- Closes a small ABS battery case for good, and holds down what is inside.
- Datum: the case's rim, in the middle of its front edge.
- Case: 24 mm wide outside with 1 mm walls; the opening runs 65 mm back. The right wall is notched 8.3 wide for a USB socket, 58.8 back; the front wall for a contact socket 8 wide. Behind the opening the case's end stands 2.7 above the rim.
- The drone's bay leaves 1.35 mm above the rim.
- Cell: 20 wide, from 9 to 47 back, top at -0.4.
- Charge board: 21.6 wide, from 52.8 to 64.8 back, top at -3.5; it must not lift. Its lamp, 4.6 left and 61.8 back, must be seen.
- A latch tongue in the floor has its free tip 49.6 back and its upper face at -7.9. It releases after rising about 1.1 mm at the tip and must not rise past 1.5.
- Handled and dropped by owners. 200,000 a year.

A lithium cell should not be opened by its owner, so I weld this lid on ultrasonically. That calls for the case's own material, ABS, and a moulded ridge 0.3 mm high that melts and ends as a bead just inside the wall. The ridge leaves out the notches for the two sockets. It also leaves out the rear edge, where the lid only butts against the case's end. On the right wall it therefore runs up to the USB notch, 54.4 mm back, and stands again on the 2 mm of wall behind the notch, from 63.2 to 64.7 mm back. Without that last short piece the right rear corner would not be welded: a fingernail, or a plug levered in the USB socket, could lift it and the charge board with it.

The plate is 1.1 mm thick, which leaves 0.25 mm under the bay's roof. Short ribs, 1 mm deep, drop inside the case's walls with 0.1 to 0.15 mm of play and place the lid for welding. They stand only before and behind the cell, because the cell comes within 0.4 mm of the rim. Under a flat plate that is too little room for the cell itself: a pouch 7.5 mm thick can swell by about 10% in its life, or 0.75 mm, and would then press on the welded lid. So the plate's underside is sunk by the missing 0.35 mm over the cell, 20.4 mm wide and from 8.8 to 47.2 mm back, which leaves 0.75 mm of plate there.

Four feet, 3.5 mm long, reach down to the charge board and hold it on its ledges. A longer foot of 6.4 mm ends 1.5 mm above the latch's tip: the latch can release, but a hard thumb cannot bend it further. A 1.5 mm hole shows the lamp. The front edges are chamfered to enter the bay.

CAD program (CadQuery, mm):

```python
"""Battery lid, drawn in its place in the drone: x to the right, y forward, z up.

The brief's datum, the middle of the case's front edge at the rim, is at (0, 20, 23.9).
"""

from math import radians, tan
import cadquery as cq

WALL = 1.0
DRAFT = 1.0
PACK_HALF, PACK_BOTTOM, PACK_TOP, PACK_REAR, PACK_FRONT = 12, 15, 25, -45, 20
CASE_RIM = PACK_TOP - 1.1
PACK_CHAMFER = 0.8
DIRECTOR = [(-0.3, 0), (0, 0.3), (0.3, 0)]  # section of the lid's ridge for the ultrasonic weld
LATCH_TIP = -29.6
LATCH_STOP = 1.5
CONTACT_HALF = 4
CHARGER_REAR = -44.8
CHARGER_FRONT = -32.8
CHARGER_Z = 19.6
CHARGER_T = 0.8
CHARGER_Y, CHARGER_TOP = (CHARGER_REAR + CHARGER_FRONT) / 2, CHARGER_Z + CHARGER_T
CHARGE_LAMP = (-4.6, CHARGER_Y - 3)
USB_NOTCH_HALF = 4.15  # half the width of the notch in the case's right wall
CELL_ROOM, CELL_SINK = (-10.2, 10.2, -27.2, 11.2), 0.35  # the underside is sunk here, so that the cell can swell


def slope(angle):
    return tan(radians(angle))


def pad(x0, x1, y0, y1, z0, z1, draft=0):
    """A block from z0 to z1; its walls lean in by draft on the way."""
    width, length = abs(x1 - x0), abs(y1 - y0)
    base = cq.Workplane("XY", origin=((x0 + x1) / 2, (y0 + y1) / 2, z0)).rect(width, length)
    if not draft:
        return base.extrude(z1 - z0)
    inset = abs(z1 - z0) * slope(draft)
    return base.workplane(offset=z1 - z0).rect(width - 2 * inset, length - 2 * inset).loft(ruled=True)


def pack_outline(rear):
    """In plan, with the nose's corners chamfered."""
    half = [(PACK_HALF, rear), (PACK_HALF, PACK_FRONT - PACK_CHAMFER), (PACK_HALF - PACK_CHAMFER, PACK_FRONT)]
    return half + [(-x, y) for x, y in reversed(half)]


def nose_chamfer(z, way, size):
    """The cutter that chamfers the pack's lower (way = 1) or upper (-1) front edge."""
    profile = [(PACK_FRONT - size - 0.1, z), (PACK_FRONT + 1, z), (PACK_FRONT + 1, z + way * (size + 1.1))]
    return cq.Workplane("YZ").polyline(profile).close().extrude(15, both=True)


def weld_ridge(lid, inset):
    """Ridges under the lid's front and sides, inset from its edge; they leave out the notches of the two sockets and the rear edge."""
    x, y, notch = PACK_HALF - inset, PACK_FRONT - inset, USB_NOTCH_HALF + 0.25
    sides = [
        (1, CHARGER_Y + notch, PACK_FRONT - 2),
        (1, PACK_REAR + 0.3, CHARGER_Y - notch),  # behind the USB notch, to hold the corner down
        (-1, PACK_REAR + 1.5, PACK_FRONT - 2),
    ]
    for s, rear, front in sides:
        profile = [(s * x + u, CASE_RIM - z) for u, z in DIRECTOR]
        lid = lid.union(cq.Workplane("XZ", origin=(0, rear, 0)).polyline(profile).close().extrude(rear - front))
    profile = [(y + u, CASE_RIM - z) for u, z in DIRECTOR]
    start, end = CONTACT_HALF + 1.2, PACK_HALF - 2.5
    for s in (1, -1):
        lid = lid.union(cq.Workplane("YZ", origin=(s * start, 0, 0)).polyline(profile).close().extrude(s * (end - start)))
    return lid


def battery_lid(welded):
    """It is moulded with an energy director over the case's rim; the weld melts this, and leaves it as a bead inside the wall.

    welded=True gives the lid as it sits in the finished pack. Cut the mould from welded=False, which has the ridge over the rim.
    """
    lid = (
        cq.Workplane("XY", origin=(0, 0, CASE_RIM))
        .polyline(pack_outline(PACK_REAR + 0.05))
        .close()
        .extrude(PACK_TOP - CASE_RIM, taper=DRAFT)
        .cut(nose_chamfer(PACK_TOP, -1, 0.5))
        .cut(pad(*CELL_ROOM, CASE_RIM, CASE_RIM + CELL_SINK, DRAFT))
        .union(pad(1.1 - PACK_HALF, PACK_HALF - 1.1, PACK_REAR + 0.15, PACK_REAR + 1.35, CASE_RIM - 1, CASE_RIM))
    )
    for s in (1, -1):
        for y0, y1 in ((CHARGER_FRONT - 1, -30), (15, PACK_FRONT - 1.1)):
            lid = lid.union(pad(s * (PACK_HALF - 2.1), s * (PACK_HALF - 1.1), y0, y1, CASE_RIM - 1, CASE_RIM))
        for y in (PACK_REAR + 0.15, CHARGER_FRONT - 1.2):  # feet that hold the charge board down
            lid = lid.union(pad(s * 6.9, s * 8.4, y, y + 1.2, CASE_RIM, CHARGER_TOP, 0.5))
    lid = lid.union(
        pad(-3, 3, LATCH_TIP - 1.4, LATCH_TIP, CASE_RIM, PACK_BOTTOM + WALL + LATCH_STOP, DRAFT)
    )  # stops the latch before it yields
    lamp = cq.Workplane("XY", origin=(*CHARGE_LAMP, CASE_RIM)).circle(1.5 / 2).extrude(PACK_TOP - CASE_RIM)
    return weld_ridge(lid.cut(lamp), WALL + 0.35 if welded else WALL / 2)


result = battery_lid(welded=True)
```
